A long lift cylinder stands on its foot in a stacker's mast. Partway up, something has to stop it swaying and also hold the fixed end of a moving cable. Datum: cylinder axis, x toward the forks.

- Barrel 60 mm diameter, in a rubber liner that fills out to 68 mm.
- A half-ring strap closes from the front. It ends at x = +1 and has M6 screws at y = ±43.
- Bulkhead face at x = −69; it is solid from 10 mm below this part upwards.
- Lift chains pass at x −51 to −39, |y| 54.5 to 75.5, and must not be touched.
- Cable clamp: base plane x = −27.65, 28 mm wide, centred on y = 122.75, one M6 screw at y = 127.5.
- The cylinder's weight rests on its foot. Sideways, allow 200 N.
- 400 needed yearly.

The side load is small, so the shape follows the neighbours. One 15 mm S355 plate, laser-cut and welded edge-on to the bulkhead, does both jobs.

The main block is 100 mm wide, which leaves 4.5 mm to the chains. Its half bore of 68 mm takes the liner. The block stops at x = −1, so a 2 mm gap remains to the strap and the screws squeeze rubber instead of closing steel on steel.

To reach the cable clamp, a 12 mm deep arm runs along the bulkhead behind one chain, 6 mm clear of it. It ends in a 28 mm wide seat that comes forward to the clamp's base.

All three M6 threads are 14 mm deep, drilled into the plate's edge at mid-thickness. That leaves 4.5 mm of steel above and below each.

The part in CadQuery (millimetres):

```python
"""Cylinder saddle."""

import math
import cadquery as cq

PITCH = {3: 0.5, 4: 0.7, 5: 0.8, 6: 1, 8: 1.25, 10: 1.5, 12: 1.75, 14: 1.5, 22: 1.5, 30: 1.5}  # ISO 261
WALL_T = 10
SHIM_T = 2
RAIL_D = 94
OUTER_X = -100
WALL_X = OUTER_X - RAIL_D / 2 - WALL_T
RAM_X = -78
SADDLE_T = 15
SADDLE_W = 100
SADDLE_BORE = 68
SADDLE_SCREWS = 86
PULLEY_R = 80
PULLEY_W = 17.7
PULLEY_Y = 198
SLIDE = (25, 60, 118)
SLIDE_X = -116
PULLEY_X = SLIDE_X + SLIDE[0] / 2 + SHIM_T + PULLEY_W / 2
FIXED_Y = PULLEY_Y - PULLEY_R
CLAMP = (28, 30, 26)
CLAMP_SCREW = 9.5


def tan(degrees):
    return math.tan(math.radians(degrees))


def blind(d, depth):
    """A tapped blind hole from x = 0 towards -x with its drill point, drilled three pitches deeper."""
    core, end = round(d - PITCH[d] + 0.01, 1), depth + 3 * PITCH[d]
    return (
        cq.Workplane("XY")
        .polyline([
            (0, 0),
            (0, d / 2),
            (-depth, d / 2),
            (-depth, core / 2),
            (-end, core / 2),
            (-end - core / 2 / tan(59), 0),
        ])
        .close()
        .revolve(360, (0, 0, 0), (1, 0, 0))
    )


hole, back, seat = blind(6, 14), WALL_X + WALL_T - RAM_X, PULLEY_X - RAM_X - CLAMP[2] / 2

saddle = cq.Workplane("XY", origin=(back, 0, 0)).box(-back - 1, SADDLE_W, SADDLE_T, centered=(False, True, False))

# arm behind the chain
saddle = saddle.union(
    cq.Workplane("XY", origin=(back, 0, 0)).box(SADDLE_T - 3, FIXED_Y, SADDLE_T, centered=False)
)

# seat of the cable clamp
saddle = saddle.union(
    cq.Workplane("XY", origin=(back, FIXED_Y + CLAMP_SCREW / 2, 0))
    .box(seat - back, CLAMP[0], SADDLE_T, centered=(False, True, False))
)

saddle = saddle.cut(cq.Workplane("XY").circle(SADDLE_BORE / 2).extrude(SADDLE_T))

for x, y in ((-1, SADDLE_SCREWS / 2), (-1, -SADDLE_SCREWS / 2), (seat, FIXED_Y + CLAMP_SCREW)):
    saddle = saddle.cut(hole.translate((x, y, SADDLE_T / 2)))

result = saddle
```
